Barrel of a small air motor, 120 a year. Positions run forward from its rear end, which stands on the floor of a 25 mm bore in the carrier.

Inside goes a stack of discs, 20.48 mm across and 31 mm long, its rear face at 6 mm. A 15 mm boss projects 4.8 mm behind it. Air at 10 bar enters from the rear, round the boss, through a notch in the stack's rim that starts at radius 7.5. A nose cap with an M22 x 1 male thread, at 41.3 to 45.4 mm, presses the stack rearward; its 24.95 mm rim begins at 47.4.

The carrier has an O-ring at 2 to 4 mm, two 3 mm cross pins at 10 mm, their axes 12.7 mm either side of centre, and on top an air slit at 20.7 to 21.5 mm, which wants a little supply air. The barrel works in dirty water.

The stack needs one straight bore and a shoulder, so this is a turned tube in 304: 24.95 mm outside, 20.5 inside, 47 long. Outside, bore and thread are cut in one chucking, which keeps the spindle in line with the carrier.

At the rear a lip 6 mm long stops the stack. Its 19 mm bore clears the boss and leaves the notch open to the air. In front is the M22 x 1 thread, 6 mm long. The barrel ends 0.4 mm short of the cap's rim, so the cap tightens on the stack and not on the barrel.

Two half-round seats of 3.175 mm take the cross pins, and lock the barrel against pull and twist. They leave 0.86 mm of wall, the thinnest spot.

For the slit, a 0.7 mm hole just ahead of the O-ring bleeds supply air into a groove, 0.5 mm deep, that runs along the top to the slit.

CAD program (FreeCAD, mm):

```python
"""Motor housing; z runs forward from its rear end, and y points to the top."""

import FreeCAD as App
import Part
from FreeCAD import Vector

X = Vector(1, 0, 0)
Y = Vector(0, 1, 0)
Z = Vector(0, 0, 1)
SIDES = (-1, 1)
THIN = 1.52
THREADS = {"M22x1": (22, 1, 21)}  # major diameter, pitch, tap drill

BLOCK_L = 44
MOTOR_D = 25
MOTOR_SEAT = 21
WINDOW_DEPTH = 6
LENS_L = 2.2
SLIT_W = 0.8
SLIT_Z = round(BLOCK_L - WINDOW_DEPTH + LENS_L + THIN, 1)
MOTOR_SCREW_X = 12.7
MOTOR_SCREW_Z = 31
SHANK_SEAT = 3.175
MOTOR_L = 47
MOTOR_LIP = 6
CARTRIDGE_BORE = 20.5
NOSE_THREAD = 6
_motor, _m22 = MOTOR_D - 0.05, THREADS["M22x1"][0]
MOTOR_OUT = [(_motor - 2 * 0.7, 0), (_motor, 0.7), (_motor, MOTOR_L - 0.4), (_motor - 2 * 0.4, MOTOR_L)]
MOTOR_IN = [(19, 0), (19, MOTOR_LIP), (CARTRIDGE_BORE, MOTOR_LIP), (CARTRIDGE_BORE, MOTOR_L - NOSE_THREAD - 2), (_m22 + 0.2, MOTOR_L - NOSE_THREAD - 2),
            (_m22 + 0.2, MOTOR_L - NOSE_THREAD), (_m22, MOTOR_L - NOSE_THREAD), (_m22, MOTOR_L)]
BLEED_Z, BLEED_W, BLEED_DEPTH = 5.3, 1.587, 0.5
BLEED_END = SLIT_Z + SLIT_W / 2 - MOTOR_SEAT


def half_section(outside, inside):
    """The face that is revolved about z: between an outside and a bore."""
    points = [Vector(d / 2, 0, z) for d, z in outside + inside[::-1]]
    return Part.Face(Part.makePolygon(points + points[:1]))


def slot(y, z1, z2, width):
    """The face of an upright slot at y, with its end centres at z1 and z2."""
    r = width / 2
    a, b = Vector(-r, y, z1), Vector(r, y, z1)
    c, d = Vector(r, y, z2), Vector(-r, y, z2)
    return Part.Face(Part.Wire([
        Part.Arc(a, Vector(0, y, z1 - r), b).toShape(),
        Part.LineSegment(b, c).toShape(),
        Part.Arc(c, Vector(0, y, z2 + r), d).toShape(),
        Part.LineSegment(d, a).toShape(),
    ]))


housing = half_section(MOTOR_OUT, MOTOR_IN).revolve(Vector(0, 0, 0), Z, 360)

for s in SIDES:
    seat = Vector(MOTOR_SCREW_X * s, -MOTOR_D / 2, MOTOR_SCREW_Z - MOTOR_SEAT)
    housing = housing.cut(Part.makeCylinder(SHANK_SEAT / 2, MOTOR_D, seat, Y))  # seats for the two cross pins

lead = slot(MOTOR_D / 2 - BLEED_DEPTH, BLEED_Z, BLEED_END, BLEED_W).extrude(Y)
housing = housing.cut(lead)  # leads supply air to the slit

bleed_hole = Part.makeCylinder(0.7 / 2, 4, Vector(0, MOTOR_D / 2, BLEED_Z), -Y)
housing = housing.cut(bleed_hole)

result = housing.removeSplitter()
Part.show(result)
```
